A robotic mower keeps its electronics in a tub closed by a lid. This part seals the joint against rain and a hose (IP66) and must survive reopening at a dealer.

- Flat tub flange, corners rounded by 6 mm. Half outline in mm, x forward, y from the centre line: (-63, 122), (73, 122), (73, 214), (335, 214), (392, 152), (425, 114), (583, 108), (604, 90), (690, 86); the other half is symmetrical. The flange is at least 15 mm wide, but only 6 to 8 mm round the nose, ahead of x 606. The two screws there stand on towers of their own, 17 mm across and level with the flange.
- The lid presses with a 3 mm wide lip along this outline, and with 9 mm bosses round the screws.
- 22 screws pass up through spigots, 6.6 mm across and 1.6 mm high, which set the gap. At ±y: (-56.5, 40), (-44, 115.5), (62, 115.5), (79.5, 165), (110, 207.5), (185, 207.5), (260, 207.5), (363, 174), (440, 107), (500, 104.5), (640, 66).
- Water can climb the screw holes from below.
- 40,000 a year.

The joint is flat, wide and opened now and then, so I use closed-cell foam cut on a steel-rule die. It needs no mould and springs back.

The sheet is 2.5 mm thick. The spigots stop the lid at 1.6 mm, so the foam is squeezed by 36% wherever the lip bears, however hard the screws are driven.

The band starts 0.5 mm inside the flange's edge, so it doesn't show, and is 12.5 mm wide. Twenty of the screws stand about 6.5 mm in from the edge, so this width leaves roughly 3 mm of foam on both sides of their holes and seals round them too. The two screws at x 640 stand 22 mm in, beyond the band. A 16 × 24 mm pad grows from it round each. Round the nose the band is wider than the flange and overhangs it by 5 to 7 mm. That does no harm, as the lip bears on the flange's outer 3 mm.

The holes are 6.4 mm, 0.2 mm under the spigots. They grip, and hold the floppy ring in place while the lid comes down.

The model, in CadQuery:

```python
"""Gasket."""

import math
import cadquery as cq

FOAM = 2.5
SPIGOT_D = 6.6
RIM = [(-63, 122), (73, 122), (73, 214), (335, 214), (392, 152), (425, 114), (583, 108), (604, 90), (690, 86)]
RIM_SCREWS = [(-56.5, 40, 14), (-44, 115.5, 14), (62, 115.5, 14), (79.5, 165, 30), (110, 207.5, 21), (185, 207.5, 17),
              (260, 207.5, 13), (363, 174, 13), (440, 107, 20), (500, 104.5, 20)]  # x, y, and the depth of the screw's hole in the lid, which isn't used here
NOSE_TOWER = (640, 66)


def whole(half):
    """A plan outline from its left half."""
    return half + [(x, -y) for x, y in reversed(half)]


def pairs(points):
    return [(x, sy * y) for x, y, *_ in points for sy in (1, -1)]


def outline(points, grow, radius):
    """A closed polygon, grown outward, with round corners."""
    pts = [cq.Vector(x, y) for x, y in points]
    if sum(a.cross(b).z for a, b in zip(pts, pts[1:] + pts[:1])) < 0:
        pts = pts[::-1]
    bends = []
    for before, here, after in zip(pts[-1:] + pts[:-1], pts, pts[1:] + pts[:1]):
        a, b = (here - before).normalized(), (after - here).normalized()
        mitre = (a + b).cross(cq.Vector(0, 0, 1)) * (1 / (1 + a.dot(b)))
        corner, turn = here + mitre * grow, math.atan2(a.cross(b).z, a.dot(b))
        r = max(radius + math.copysign(1, turn) * grow, 0.5)
        leg = r * math.tan(abs(turn) / 2)
        middle = corner + (b - a).normalized() * (r * (1 / math.cos(turn / 2) - 1))
        bends.append((corner - a * leg, middle, corner + b * leg))
    last = bends[-1][2]
    wire = cq.Workplane("XY").moveTo(last.x, last.y)
    for start, middle, end in bends:
        wire = wire.lineTo(start.x, start.y).threePointArc((middle.x, middle.y), (end.x, end.y))
    return wire.close()


nose_pads = (
    cq.Workplane("XY")
    .pushPoints(pairs([(NOSE_TOWER[0], NOSE_TOWER[1] + 4)]))
    .rect(16, 24)
    .extrude(FOAM)
    .edges("|Z")
    .fillet(7)
)

gasket = (
    outline(whole(RIM), -0.5, 6).extrude(FOAM)
    .cut(outline(whole(RIM), -13, 6).extrude(FOAM))
    .union(nose_pads)
)

spigot_holes = (
    cq.Workplane("XY")
    .pushPoints(pairs([*RIM_SCREWS, NOSE_TOWER]))
    .circle(SPIGOT_D / 2 - 0.1)
    .extrude(FOAM)
)

result = gasket.cut(spigot_holes)
```
